- Needed: 600 a year, two in each marking robot.
- Job: carries half of the electronics box between two frame tubes.
- Datum: middle of the bearer's top face, x across the robot.
- The tubes are 25 mm 6061, running fore and aft at x = -202.5 and +202.5 mm, with their undersides level with the datum.
- The box's floor is level with the datum too. It has M5 inserts at x = -120 and +120, 5 mm long in 7 mm deep blind holes, reached from below.
- Load: half of a 3 kg box at 3 g, 44 N, through the two inserts.
- Below it the space is free for 30 mm.
- Outdoors, splashed from the road.

Tubes and box floor share one level, so a plain straight bar under both does the job without a bend or a spacer. I take 30 × 5 flat bar in 6061-T6, which welds to the tubes, saw it to 420 mm and drill two 5.5 mm holes in a jig.

Each insert brings 22 N, 82.5 mm from the tube: 1.8 N m. At a hole, (30 - 5.5) × 5² / 6 = 102 mm³ remains, so that is 18 MPa, far below what the bar bears.

The thickness also suits the screws. An M5 × 12 with a 1 mm washer passes 5 mm of bar and enters the floor by 6 mm: right through the insert, and 1 mm short of the hole's end.

The bar runs 7.5 mm past each tube's axis, which leaves a groove on both sides of the contact line for the weld.

CAD program (FreeCAD, mm):

```python
"""Box bearer."""

import FreeCAD as App
import Part
from FreeCAD import Vector

CLEAR = {2.5: 2.9, 3: 3.4, 4: 4.5, 5: 5.5, 6: 6.6, 8: 9, 12: 13}  # clearance holes by thread
BEARER_W, BEARER_T, BEARER_L = 30, 5, 420
BOX_BOLT_X = 120

bearer = Part.makeBox(BEARER_L, BEARER_W, BEARER_T, Vector(-BEARER_L / 2, -BEARER_W / 2, -BEARER_T))
for x in (-BOX_BOLT_X, BOX_BOLT_X):
    bearer = bearer.cut(Part.makeCylinder(CLEAR[5] / 2, BEARER_T + 2, Vector(x, 0, -BEARER_T - 1)))

result = bearer
Part.show(result)
```
